An air-driven finger is pushed and pulled by a folded tube along its back. You design its first length, from the air inlet to just past the middle of the first neck; the tube runs on from there without a joint. The inlet goes over an ABS spigot 8.95 mm across and 6 mm long, inside a 10.6 mm hole, for good. The neck sits in a holder 6 mm wide with a 10.6 mm bore. The cloth is 10.5 mm below the tube's axis.

The folds between inlet and neck must close to 9 mm on a straight finger and stretch to 21 mm at full curl. They should still push 10 N there at 100 kPa, and pull 4.5 N when closed at 50 kPa of vacuum. Pressure peaks at 120 kPa. The maker can't run TPU in hollow parts. We need 150,000 a year.

A thin, seamless tube with folds is a blow-moulded part. With TPU ruled out, I take plasticised PVC of 90 Shore A, which also bonds to ABS with solvent cement. Its plasticiser must be a polymeric one: the common monomeric ones migrate into the ABS of the spigot and can crack it.

Folds of 17 mm over necks of 10 mm, with a 0.4 mm wall, give a mean diameter of 13.1 mm and 13.5 N at 100 kPa. The group is blown 15 mm long, between its two extremes, so the folds work both ways. Their spring of about 0.25 N/mm takes 1.5 N at 21 mm, which leaves 12 N. Closed under vacuum, 6.7 less 1.5 leaves 5.2 N.

Four crests, each rounded to 1.125 mm, touch at 4 x 2.25 = 9 mm and form a straight stop.

The inlet neck is 5 mm long with a 9 mm bore, 0.05 over the spigot, for the cement. The first neck is 10 mm outside, 0.6 under the holder's bore. Fold life and the thin neck under vacuum need testing.

CAD program (build123d, mm):

```python
"""Bellows root."""

import math
from build123d import *

BELLOWS_D, NECK_D, BELLOWS_WALL = 17, 10, 0.4
GROUPS, FOLDS, VALLEY_R, FOLD_ARC = 6, 4, 0.4, 75
GROUP = 9
GROUP_FREE = 15
BAND = 7
PITCH = GROUP_FREE + BAND
RUN_IN = 1.1
CREST_R = GROUP / FOLDS / 2  # the crests close on each other when the digit is straight, so vacuum makes a straight column and can't bend it backward
SOCKET_L, NECK_BORE = 5, 9  # the inlet neck, which the blow pin sizes
KNOB_D, KNOB_AT, KNOB_L = 11.8, 3, 3.5  # the shut far end of the whole bellows, which is cut off here


def rounding(k, wall=0):
    """Rear, middle and front of the arc of a crest (odd k) or a valley, from its middle; the first and last valley run out into the necks."""
    radius, top = (CREST_R - wall, BELLOWS_D / 2) if k % 2 else (-VALLEY_R - wall, NECK_D / 2)
    first, last = -(k > 0), int(k < 2 * FOLDS)
    turns = [math.radians(FOLD_ARC * part) for part in (first, (first + last) / 2, last)]
    return [(abs(radius) * math.sin(turn), top - wall - radius * (1 - math.cos(turn))) for turn in turns]


def blown(wall=0, lead=0):
    """The outside of a whole bellows, straight as it is blown, with its inlet neck longer by lead; with wall, the room inside it."""
    knob = [(KNOB_AT, NECK_D), (KNOB_AT + 0.5, KNOB_D), (KNOB_AT + 1.5, KNOB_D), (KNOB_AT + KNOB_L - wall, NECK_BORE)]
    end, inlet = GROUPS * PITCH - BAND, -SOCKET_L - lead
    with BuildPart() as part:
        with BuildSketch():
            with BuildLine():
                row = [(end + knob[-1][0], 0), (inlet, 0), *([(inlet, NECK_BORE / 2), (-1, NECK_BORE / 2)] if wall else [(inlet, NECK_D / 2)])]
                for group in range(GROUPS):
                    for k in range(2 * FOLDS + 1):
                        arc = [(group * PITCH + GROUP_FREE * k / (2 * FOLDS) + x, r) for x, r in rounding(k, wall)]
                        Polyline(*row, arc[0])
                        ThreePointArc(*arc)
                        row = [arc[-1]]
                Polyline(*row, *[(end + x, d / 2 - wall) for x, d in knob], (end + knob[-1][0], 0))
            make_face()
        revolve(axis=Axis.X)
    return part.part


BELLOWS_GROUP = {"Bellows root": 0, "Bellows middle": 1, "Bellows tip": GROUPS - 1}
group = BELLOWS_GROUP["Bellows root"]

middle, reach = group * PITCH + GROUP_FREE / 2, PITCH / 2 + RUN_IN
with BuildPart() as part:
    add(blown())
    add(blown(BELLOWS_WALL, 1), mode=Mode.SUBTRACT)
    if group > 0:
        split(bisect_by=Plane.YZ.offset(middle - reach), keep=Keep.TOP)
    if group < GROUPS - 1:
        split(bisect_by=Plane.YZ.offset(middle + reach), keep=Keep.BOTTOM)

result = part.part
```
